An underwater camera tilts in the bow of a small vehicle. This piece holds the servo that turns it, on the port side. Datum: the deck's top, below the tilt axis; x from the vehicle's centreline, y forward.

- Tilt axis: 40 mm up, across the vehicle.
- Servo: case 40.4 x 20 mm, its middle 10.1 mm behind the axis. Four M3 holes on 49.5 x 10 mm. Its ears' inboard faces lie at x = 34.5, and the case passes further inboard.
- The camera turns within 26 mm of the centreline.
- Deck: its inner edge is 78 mm out at this place. M4 inserts at x = 88 and 104.
- Over the deck a foam float leaves a channel 7 mm high and 28 mm wide, out to x = 114.
- Servo stall torque 0.6 N m.
- Salt water. 120 a year.

The deck ends 78 mm out and the servo sits at 34.5, so the arm has to bridge 44 mm of open water with a foot that fits a 7 mm channel. Sheet does that. One blank of 3.04 mm 5052 is laser-cut and bent once, with an inside radius of 3.5 mm.

The foot is 24 mm wide and runs out to x = 112, with two 4.5 mm holes for the deck's inserts. A stalled servo twists it with 600 N mm. The shear is 3 x 600 / (24 x 3.04²) = 8 MPa.

The upright widens into a frame, 60 x 32 mm, round a 41 x 20.6 mm window for the servo's case. The ears bear on its outboard face. Its inboard face, at 31.5 mm, leaves 5.5 mm to the camera, enough for the servo's screw heads. Anodising protects it in salt water.

The model, in build123d:

```python
"""Port bow arm."""

from build123d import *

CLEAR = {3: 3.4, 4: 4.5, 5: 5.5, 6: 6.6}
FLOAT_TOP, FLOAT_T = 233.0, 68.0
DECK_TOP = FLOAT_TOP - FLOAT_T
BUSH_FLANGE_T = 1.0
BOW_Z = 205.0
BOW_FLAT = 20.5
ARM_SHEET, ARM_BEND, ARM_W, ARM_REACH, ARM_HOLES = 3.04, 3.5, 24.0, 112.0, (88.0, 104.0)
ARM_HEAD, ARM_HEAD_R, ARM_FOOT_R, SERVO_FRAME = 11.0, 8.0, 3.0, (60.0, 32.0)
PIVOT_D = 5.0
PIVOT_PLAY = 0.3
PIVOT_SPACER = (10.0, 5.2, 5.0)  # keeps the bezel clear of the arm
PIVOT_BUSH = (PIVOT_D, 7.0, 4.0, 11.0)  # bore, outside, length, flange
CLIP_POST_D = 7.1
CLIP_DROP = 15.0
SERVO_X = -37.0
SERVO_CASE = (40.4, 20.0)
SERVO_MIDDLE = -10.1
SERVO_EAR_T = 2.5
SERVO_HOLES = (49.5, 10.0)
ARM_X = {1: BOW_FLAT + PIVOT_SPACER[2] + PIVOT_PLAY + BUSH_FLANGE_T, -1: -SERVO_X - SERVO_EAR_T - ARM_SHEET}  # inner faces, to starboard and to port
DOWN = (Align.CENTER, Align.CENTER, Align.MAX)
CORNERS = [(1, 1), (-1, 1), (-1, -1), (1, -1)]


def outline(corners):
    """A polygon through corners (x, y) or (x, y, radius)."""
    if sum(a[0] * b[1] - b[0] * a[1] for a, b in zip(corners, corners[1:] + corners[:1])) < 0:
        corners = corners[::-1]
    with BuildSketch(mode=Mode.PRIVATE) as sketch:
        Polygon(*[c[:2] for c in corners], align=None)
        for x, y, *radius in corners:
            if radius and radius[0]:
                fillet(sketch.vertices().sort_by_distance((x, y, 0))[0], radius[0])
    return sketch.sketch


def mirrored(half):
    """Corners of one half, followed by their images across x = 0."""
    return half + [(-c[0], *c[1:]) for c in half[::-1]]


def bore(d, depth):
    Cylinder(d / 2, depth, align=DOWN, mode=Mode.SUBTRACT)


def facing(point, way):
    """A place whose z points along way."""
    return Plane(origin=point, z_dir=way).location


SERVO_SCREWS = [(SERVO_MIDDLE + a * SERVO_HOLES[0] / 2, b * SERVO_HOLES[1] / 2) for a, b in CORNERS]


def arm_upright(side, foot=0.0):
    """An arm seen from the side, y forward and the height above the deck, from foot upward. The port one frames the servo."""
    pivot, half = BOW_Z - DECK_TOP, ARM_W / 2
    with BuildSketch(mode=Mode.PRIVATE) as sketch:
        if side > 0:
            add(outline(mirrored([(half, foot), (half, pivot + ARM_HEAD, ARM_HEAD_R)])))
        else:
            aft, fore, low, high = SERVO_MIDDLE - SERVO_FRAME[0] / 2, SERVO_MIDDLE + SERVO_FRAME[0] / 2, pivot - SERVO_FRAME[1] / 2, pivot + SERVO_FRAME[1] / 2
            add(outline([(half, foot), *[(*c, ARM_FOOT_R) for c in ((half, low), (fore, low), (fore, high), (aft, high), (aft, low), (-half, low))], (-half, foot)]))
            with Locations((SERVO_MIDDLE, pivot)):
                RectangleRounded(SERVO_CASE[0] + 0.6, SERVO_CASE[1] + 0.6, 0.8, mode=Mode.SUBTRACT)
            with Locations(*[(y, pivot + z) for y, z in SERVO_SCREWS]):
                Circle(CLEAR[3] / 2, mode=Mode.SUBTRACT)
    return sketch.sketch


side = -1

pivot, inner = BOW_Z - DECK_TOP, ARM_X[side]
section = [(ARM_REACH, 0), (inner, 0, ARM_BEND + ARM_SHEET), (inner, 2 * pivot), (inner + ARM_SHEET, 2 * pivot), (inner + ARM_SHEET, ARM_SHEET, ARM_BEND), (ARM_REACH, ARM_SHEET)]
with BuildPart() as part:
    extrude(Plane.XZ * outline([(side * c[0], *c[1:]) for c in section]), SERVO_FRAME[0], both=True)
    extrude(Plane.YZ * arm_upright(side), ARM_REACH, both=True, mode=Mode.INTERSECT)
    fillet([e for e in part.edges().filter_by(Axis.Z) if abs(e.center().X) > ARM_REACH - 1], ARM_FOOT_R)
    with Locations(*[(side * x, 0, ARM_SHEET) for x in ARM_HOLES]):
        bore(CLEAR[4], ARM_SHEET)
    if side > 0:
        with Locations(facing((inner, 0, pivot), (-1, 0, 0))):
            bore(PIVOT_BUSH[1], ARM_SHEET)  # reamed
        with Locations(facing((inner, 0, pivot - CLIP_DROP), (-1, 0, 0))):
            bore(CLIP_POST_D, ARM_SHEET)

result = part.part
```
